Some 600,000 of these sheets a year are stacked to 140 mm to form the stators of eight-pole servo motors, where they carry the magnets' flux, hold the winding and serve as the outer wall. About the shaft axis, the rotor is 68.6 mm in diameter with 37° magnets that give about 0.8 T in the gap; 36 coil sides, each of 48 wires of 0.8 mm plus insulation, are wound in from the bore; and four M6 bolts pass at 66 mm radius, the first 30° from horizontal. The finished wall must stay within 130 mm square including a 0.3 mm sealing coat. At 3,000 rpm the flux alternates at 200 Hz, and the heat must be kept low because the encoder behind the stator stops the motor at 85 °C.

Heat at 200 Hz settles the steel: M270-35A, 0.35 mm thick. I estimate that 0.5 mm sheet of a commoner grade would lose about twice as much. The quantity pays for a progressive die, which punches bolt holes, slots and bore and then blanks the outline.

The bore is 70 mm, for a 0.7 mm running gap. Teeth with parallel flanks keep the flux even along their length: at 3.2 mm wide they carry 0.8 x 6.11 / 3.2 = 1.5 T. The slots widen from 3.1 to 5.9 mm and reach 52 mm radius, about 72 mm² for 24 mm² of copper, and their 1.8 mm mouths let the 0.8 mm wire in.

Behind the slots 10.7 mm of iron is left inside the bolt holes. Half a pole's flux, 9 T mm, gives 0.84 T there.

The outline is 126.4 mm across its flats, so the coat brings it to 127 mm; the weld beads stand 0.3 mm proud on each side, which makes 127.6 mm over the coated seams, within the 130 mm. Two shallow grooves on each side take the weld seams that join the stack.

CAD program (build123d, mm):

```python
"""Lamination."""

from math import cos, radians, sin, tan
from build123d import *

HALF = 63.5
LOBE = 40  # half the width of a side, over its two lobes
LOBE_R, LOBE_RUN_OUT = 5, 0.5
DIAGONAL = 64.5  # from the axis to the floor of a corner relief
RELIEF_R = 4
SCREW_CIRCLE_R = 66
BOLT_ANGLE = 30
BOLT_HOLE = 6.6
WELD_AT, WELD_W, WELD_ROOT, WELD_CROWN = 24.5, 10, 0.9, 0.3
SKIN_T = 0.3  # varnish, filler and paint over the edges of the sheets
SHEET_T = 0.35  # thin sheets keep the iron cool at 200 Hz, and the encoder with it
SLOTS = 36
SLOT_PITCH = 360 / SLOTS
BORE_R, TOOTH_W, TOOTH_TIP, SLOT_MOUTH = 35, 3.2, 0.9, 1.8
SLOT_TOP, SLOT_FLOOR, SLOT_R = BORE_R + TOOTH_TIP, 52, 0.5


def polar(r, angle):
    return r * cos(radians(angle)), r * sin(radians(angle))


def circle_of(r, count, first=0):
    return [polar(r, first + k * 360 / count) for k in range(count)]


BOLTS = circle_of(SCREW_CIRCLE_R, 4, BOLT_ANGLE)


def disc(r, z=0, at=((0, 0),)):
    with BuildSketch(Plane.XY.offset(z)) as discs:
        with Locations(*at):
            Circle(r)
    return discs.sketch


def square(half, z=0, turn=0):
    with BuildSketch(Plane.XY.offset(z)) as shape:
        Rectangle(2 * half, 2 * half, rotation=turn)
    return shape.sketch


def lobed(z=0, inset=0):
    """The body's section with its eight lobes and four corner reliefs; the side flats still trim the lobes."""
    side, lobe = HALF + LOBE_RUN_OUT - inset, LOBE - inset
    foot = (DIAGONAL - inset) / cos(radians(45)) - lobe
    quarter = [Vector(side, lobe), Vector(foot, lobe), Vector(lobe, foot), Vector(lobe, side)]
    with BuildSketch(Plane.XY.offset(z)) as shape:
        Polygon(*[corner.rotate(Axis.Z, 90 * k) for k in range(4) for corner in quarter], align=None)
        fillet(shape.vertices().sort_by_distance((0, 0, 0))[8:], LOBE_R - inset)
        fillet(shape.vertices().sort_by_distance((0, 0, 0))[:8], RELIEF_R + inset)
    return shape.sketch


def stator_outline(inset=0):
    """The body's section with eight weld seams, each a crowned bead in a shallow groove."""
    # the beads are laid on by the torch; here they are part of each sheet's outline
    root = WELD_W / 2 - 1.5
    with BuildSketch() as groove:
        Polygon((1, -WELD_W / 2), (1, WELD_W / 2), (0, WELD_W / 2), (-WELD_ROOT, root), (-WELD_ROOT, -root), (0, -WELD_W / 2), align=None)
    with BuildSketch() as bead:
        with BuildLine():
            ThreePointArc((-WELD_ROOT, -root), (WELD_CROWN, 0), (-WELD_ROOT, root))
            Line((-WELD_ROOT, root), (-WELD_ROOT, -root))
        make_face()
    with BuildSketch() as outline:
        add(lobed(inset=inset))
        add(square(HALF - inset), mode=Mode.INTERSECT)
        with PolarLocations(0, 4):
            with Locations((HALF - inset, WELD_AT), (HALF - inset, -WELD_AT)):
                add(groove.sketch, mode=Mode.SUBTRACT)
                add(bead.sketch)
    return outline.sketch


def slot_side(r, inset=0):
    """Half the width of a slot at radius r, between teeth with parallel flanks."""
    half_pitch = radians(SLOT_PITCH / 2)
    return r * tan(half_pitch) - (TOOTH_W / 2 + inset) / cos(half_pitch)


def slot_body(top, inset, radius):
    """A slot from radius top to its floor, inset from the iron, with rounded bottom corners."""
    floor = SLOT_FLOOR - inset
    with BuildSketch() as shape:
        Polygon((top, -slot_side(top, inset)), (floor, -slot_side(floor, inset)),
                (floor, slot_side(floor, inset)), (top, slot_side(top, inset)), align=None)
        fillet(shape.vertices().group_by(Axis.X)[-1], radius)
    return shape.sketch


def slot_outline():
    with BuildSketch() as slot:
        add(slot_body(SLOT_TOP, 0, SLOT_R))
        with Locations((BORE_R, 0)):
            Rectangle(3, SLOT_MOUTH)
    return slot.sketch


with BuildPart() as sheet:
    with BuildSketch():
        add(stator_outline(SKIN_T))
        add(disc(BOLT_HOLE / 2, 0, BOLTS), mode=Mode.SUBTRACT)
        Circle(BORE_R, mode=Mode.SUBTRACT)
        with PolarLocations(0, SLOTS):
            add(slot_outline(), mode=Mode.SUBTRACT)
    extrude(amount=SHEET_T)

result = sheet.part
```
